Design the cover that closes the open side of a wheel's motor drum and carries one of the wheel's two bearings; it turns with the wheel at up to 155 rpm. Distances run along the axle from the drum's open face, positive into the drum.

The drum is 112 mm in diameter with a 100.04 mm bore and six M3 threads on a 106 mm circle. The bearing, 15 × 32 × 9, lies from −1 to +8, and only its outer ring, outside 26 mm diameter, may be touched. A magnetic encoder ring, 40 mm bore and 50 mm outside, is bonded on from +2 to +8. A fixed arm stands at −5.6. Shocks put up to 360 N on the bearing. The shop floor is dry, and 400 are needed a year.

Bearing, encoder ring and drum must share one axis, so this is a turned part in 6061-T6 with its seats cut on the lathe.

A 100 mm spigot, 2 mm deep, centres it in the drum. The bearing seat is 31.98 mm, a light press, because the outer ring turns under a load that stands still and would creep in a loose fit. A 26 mm opening behind it leaves a shoulder that touches the outer ring only. The boss round the seat is 39.96 mm, which leaves 0.04 mm for the encoder ring's adhesive and a 4 mm wall round the bearing.

The flange is 4 mm thick, so 1.6 mm remains to the fixed arm. Raised screw heads would strike it, hence six countersunk holes. Their 6.7 mm heads on the 106 mm circle reach a diameter of 112.7 mm, past the drum's edge, so the flange is 116 mm across. Its rim is broken by 0.3 mm.

The part in build123d (millimetres):

```python
"""Hub cover. z runs along the axle, positive into the drum, from the middle of the tyre's tread; the drum's open face lies at z = -23."""

import math
from build123d import *

CLEAR = {3: 3.4, 4: 4.5, 5: 5.5, 6: 6.6, 8: 9}  # clearance holes, ISO 273 medium
SUNK_HEAD = 2.24  # head of an ISO 10642 screw, in diameters
LEAD_IN, EDGE_BREAK = 0.5, 0.3
BEARING_OD = 32
BEARING_B = 9
BEARING_SEAT = BEARING_OD - 0.02
INNER_BEARING_W = -24
ROTOR_OD = 100
DRUM_W = (-23, 28)
RING_CLEAR = 26
COVER_OD, COVER_T, COVER_SPIGOT, COVER_BOSS, COVER_PCD, COVER_SCREWS = 116, 4, 2, 40, 106, 6
GLUE_PLAY = 0.04


def sin(degrees):
    return math.sin(math.radians(degrees))


def cos(degrees):
    return math.cos(math.radians(degrees))


FLIP = Rot(180, 0, 0)


def half_section(*points):
    """A lathe section through (diameter, z) points."""
    return Face(Wire.make_polygon([(d / 2, 0, z) for d, z in points]))


def round_base(degrees, radius):
    return (radius * cos(degrees), radius * sin(degrees))


COLLAR_W = INNER_BEARING_W + BEARING_B
COVER_HOLES = [round_base(360 * k / COVER_SCREWS, COVER_PCD / 2) for k in range(COVER_SCREWS)]
COVER_W, COVER_FACE_W = DRUM_W[0] - COVER_T, DRUM_W[0] + COVER_SPIGOT
COVER_OUTSIDE = [(COVER_BOSS - GLUE_PLAY - 2 * LEAD_IN, COLLAR_W), (COVER_BOSS - GLUE_PLAY, COLLAR_W - LEAD_IN), (COVER_BOSS - GLUE_PLAY, COVER_FACE_W), (ROTOR_OD - 2 * LEAD_IN, COVER_FACE_W), (ROTOR_OD, COVER_FACE_W - LEAD_IN),
                 (ROTOR_OD, DRUM_W[0]), (COVER_OD - 2 * EDGE_BREAK, DRUM_W[0]), (COVER_OD, DRUM_W[0] - EDGE_BREAK), (COVER_OD, COVER_W + EDGE_BREAK), (COVER_OD - 2 * EDGE_BREAK, COVER_W)]
COVER_INSIDE = [(BEARING_OD + 2 * LEAD_IN, COLLAR_W), (BEARING_SEAT, COLLAR_W - LEAD_IN), (BEARING_SEAT, INNER_BEARING_W), (RING_CLEAR, INNER_BEARING_W), (RING_CLEAR, COVER_W)]

with BuildPart() as cover:
    revolve(half_section(*COVER_OUTSIDE, *COVER_INSIDE[::-1]))
    with Locations(*[Pos(x, y, COVER_W) * FLIP for x, y in COVER_HOLES]):
        CounterSinkHole(CLEAR[3] / 2, 3 * SUNK_HEAD / 2, COVER_T, 90)

result = cover.part
```
